One piece must do three jobs on a polishing head's motor shaft: blow cooling air, carry the pad's bearing off centre, and hold the balance weights. It turns at 8,000 rpm in spray, clockwise seen from above, and the bearing pulls outward with 527 N.

Datum: motor axis, and the shaft head's lower face (z = 0). The head is 44.96 across and 4.3 high. It has M4 threads at (-17, ±7), M3 threads at 19.5 mm radius, ±78 degrees, and a 3 mm dowel at x = -18.5.

The bearing, 32 x 15.9, hangs from z = 0 at x = 6; a 16.6 mm spindle leaves it downward. A steel half disc of 27.8 mm radius, on the -x side from x = -1, is hollowed to 18.5 mm radius about the bearing's axis, seats at z = -11.4 and shares the M4 screws. Three brass slugs, 6 x 7.2, sit at 28 mm radius, 0 and ±18 degrees.

Room: 66 mm bore, z = -17.5 to 4.8. Air leaves at z = -1.6 to 4. Make 400 a year.

Light metal keeps the turning mass low, so it is 6061-T6: turned on the motor axis, then held in offset jaws to bore the bearing's seat 6 mm out. Blades, weight seat and holes are milled, and the piece is anodised.

A recess 4.2 mm deep pilots on the shaft's head, which stands 0.1 mm higher. The bearing is pressed in by 0.015 mm and trapped between the head and a lower lip. The lip's 17.2 mm bore leaves 0.3 mm round the spindle against spray.

The outside is 64 mm, 1 mm clear of the bore. Blades 7.2 mm high and 1.8 thick lean back 15 degrees and face the air's exit. Of twelve gaps only ten are cut; the two on the bearing's side stay solid, both as balance weight and to hold the slugs. On the other side the underside is milled away to z = -11.4 for the half disc, leaving a 2 mm wall round the bearing.

CAD program (FreeCAD, mm):

```python
"""Fan. Pilots on the shaft's head, is clocked by a dowel and held by four screws, two of them the counterweight's."""

import math
import FreeCAD as App
import Part
from FreeCAD import Vector

EDGE = 0.4  # broken edges and lead-ins
SNUG = 0.02  # play of the locating dowels
HOUSED = 0.015  # N7, interference of the bearing's outer ring, which also lies between shoulders
CLEAR = {2: 2.2, 2.5: 2.9, 3: 3.4, 4: 4.5, 8: 9}  # clearance holes
SINK = {3: 6.72, 4: 8.96}  # ISO 10642 heads
ECCENTRIC = 6
HOOK_T = 2
FOAM_H = 11
PAD_PLATE_PROUD = 0.5
PAD_WASHER_T = 1
PAD_BEARING = (12, 32, 15.9, 17.2)
SPINDLE_COLLAR_H = 4.1
HEAD_D = 45
WEIGHT_SCREWS = [(-17, 7), (-17, -7)]
FAN_SCREW_R = 19.5
FAN_SCREW_ANGLES = (-78, 78)
FAN_DOWEL_X = -18.5
FAN_D, FAN_FLOOR, FAN_HUB_D, FAN_FOOT_D, FAN_RECESS = 64, 2, 48, 49, 4.2
BLADES, BLADE_T, BLADE_H, BLADE_ROOT_R, BLADE_SWEEP = 12, 1.8, 7.2, 4.1, 15
SOLID_GAPS = 2  # gaps on the pad's side that stay filled, against the couple
SLUG_D, SLUG_R, SLUG_ANGLES = 6, 28, (-18, 0, 18)
CUP_D, CUP_LIP_T, CUP_LIP_BORE, CUP_RELIEF_D, CUP_RELIEF_H = 36, 1.2, 17.2, 28, 0.4
WEIGHT_HANG = 2.3
WEIGHT_T = 8.4
WEIGHT_CORNER = 4.1
WEIGHT_PLAY = 0.5
HOUSING_Z = 17
DOWEL_D = 3
FOAM_Z = HOOK_T
PAD_TOP = FOAM_Z + FOAM_H + PAD_PLATE_PROUD
SPINDLE_Z = PAD_TOP + PAD_WASHER_T
PAD_BEARING_Z = SPINDLE_Z + SPINDLE_COLLAR_H
SHAFT_Z = PAD_BEARING_Z + PAD_BEARING[2]
WEIGHT_Z = HOUSING_Z - WEIGHT_HANG
FAN_BOTTOM, WEIGHT_SEAT, BLADE_FOOT = -PAD_BEARING[2] - CUP_LIP_T, WEIGHT_Z + WEIGHT_T - SHAFT_Z, FAN_RECESS - BLADE_H
UP = Vector(0, 0, 1)


def polar(radius, angle):
    return radius * math.cos(math.radians(angle)), radius * math.sin(math.radians(angle))


def circle_of(radius, angles):
    return [polar(radius, angle) for angle in angles]


def half_section(points):
    """The face to revolve about Z. A point is radius and height."""
    corners = [Vector(r, 0, z) for r, z in points]
    return Part.Face(Part.makePolygon(corners + corners[:1]))


FAN_SCREWS = circle_of(FAN_SCREW_R, FAN_SCREW_ANGLES)


def fan_gap():
    """The room between two blades, about +X; the blades lean back from the radius."""
    half = 180 / BLADES
    sides = []
    for way in (-1, 1):
        along = Vector(*polar(1, way * half + BLADE_SWEEP), 0)
        middle = Vector(*polar(SLUG_R, way * half), BLADE_FOOT) + Vector(along.y, -along.x, 0) * (way * BLADE_T / 2)
        sides += [middle - along * 8, middle + along * 16][::-way]
    gap = Part.Face(Part.makePolygon(sides + sides[:1])).extrude(UP * BLADE_H)
    # the hub's seam is turned away from the gap
    hub = Part.makeCylinder(FAN_HUB_D / 2, BLADE_H, Vector(0, 0, BLADE_FOOT)).rotated(Vector(), UP, 180)
    gap = gap.cut(hub)
    roots = [e for e in gap.Edges if e.BoundBox.ZLength > BLADE_H / 2
             and math.hypot(e.CenterOfMass.x, e.CenterOfMass.y) < FAN_D / 2]
    return gap.makeFillet(BLADE_ROOT_R, roots)


GAP_ANGLES = [(k + (SOLID_GAPS + 1) / 2) * 360 / BLADES for k in range(BLADES - SOLID_GAPS)]


def fan_outside():
    foot, rim, floor = FAN_FOOT_D / 2, FAN_D / 2, BLADE_FOOT - FAN_FLOOR
    return [(foot - EDGE, FAN_BOTTOM), (foot, FAN_BOTTOM + EDGE), (foot, floor), (rim - 0.3, floor), (rim, floor + 0.3), (rim, FAN_RECESS)]


def cup_inside():
    """The seat of the spindle's bearing, about the offset axis; the lip under it runs close round the spindle."""
    seat, relief, lip, floor = (PAD_BEARING[1] - HOUSED) / 2, CUP_RELIEF_D / 2, CUP_LIP_BORE / 2, -PAD_BEARING[2]
    return [(seat + 0.3, 0), (seat, -0.8), (seat, floor), (relief, floor), (relief, floor - CUP_RELIEF_H), (lip, floor - CUP_RELIEF_H), (lip, FAN_BOTTOM)]


def weight_seat():
    """The side that faces away from the pad, clear of the bearing's cup."""
    height = WEIGHT_SEAT - FAN_BOTTOM
    sector = Part.makeCylinder(FAN_D / 2, height, Vector(0, 0, FAN_BOTTOM))
    sector = sector.common(Part.makeBox(FAN_D, 2 * FAN_D, height, Vector(-FAN_D - WEIGHT_PLAY, -FAN_D, FAN_BOTTOM)))
    sector = sector.cut(Part.makeCylinder(CUP_D / 2, height, Vector(ECCENTRIC, 0, FAN_BOTTOM)))
    return sector.makeFillet(WEIGHT_CORNER, [e for e in sector.Edges if e.BoundBox.ZLength > height / 2])


def through_hole(x, y, diameter):
    return Part.makeCylinder(diameter / 2, FAN_RECESS - FAN_BOTTOM + 2, Vector(x, y, FAN_BOTTOM - 1))


seat, gap = HEAD_D / 2, fan_gap()
fan = half_section([(0, FAN_BOTTOM), *fan_outside(), (seat + EDGE, FAN_RECESS), (seat, FAN_RECESS - EDGE), (seat, 0), (0, 0)]).revolve(Vector(), UP, 360)

# round between the foot and the floor
fan = fan.makeFillet(1, [e for e in fan.Edges
                         if abs(e.Length - math.pi * FAN_FOOT_D) < 0.01
                         and abs(e.CenterOfMass.z - (BLADE_FOOT - FAN_FLOOR)) < 0.01])

cup = half_section([(0, 0), *cup_inside(), (0, FAN_BOTTOM)]).revolve(Vector(), UP, 360)
fan = fan.cut(cup.translated(Vector(ECCENTRIC, 0, 0)))
fan = fan.cut([gap.rotated(Vector(), UP, a) for a in GAP_ANGLES])
fan = fan.cut(weight_seat())

holes = [through_hole(x, y, CLEAR[4]) for x, y in WEIGHT_SCREWS]
for x, y in FAN_SCREWS:
    holes.append(Part.makeCylinder(CLEAR[3] / 2, FAN_RECESS - FAN_BOTTOM, Vector(x, y, FAN_BOTTOM)))
    holes.append(Part.makeCone(SINK[3] / 2, CLEAR[3] / 2, (SINK[3] - CLEAR[3]) / 2, Vector(x, y, FAN_BOTTOM)))
holes.append(through_hole(FAN_DOWEL_X, 0, DOWEL_D + SNUG))
for x, y in circle_of(SLUG_R, SLUG_ANGLES):
    holes.append(Part.makeCylinder(SLUG_D / 2, BLADE_H, Vector(x, y, BLADE_FOOT)))
fan = fan.cut(holes)

result = fan.removeSplitter()
Part.show(result)
```
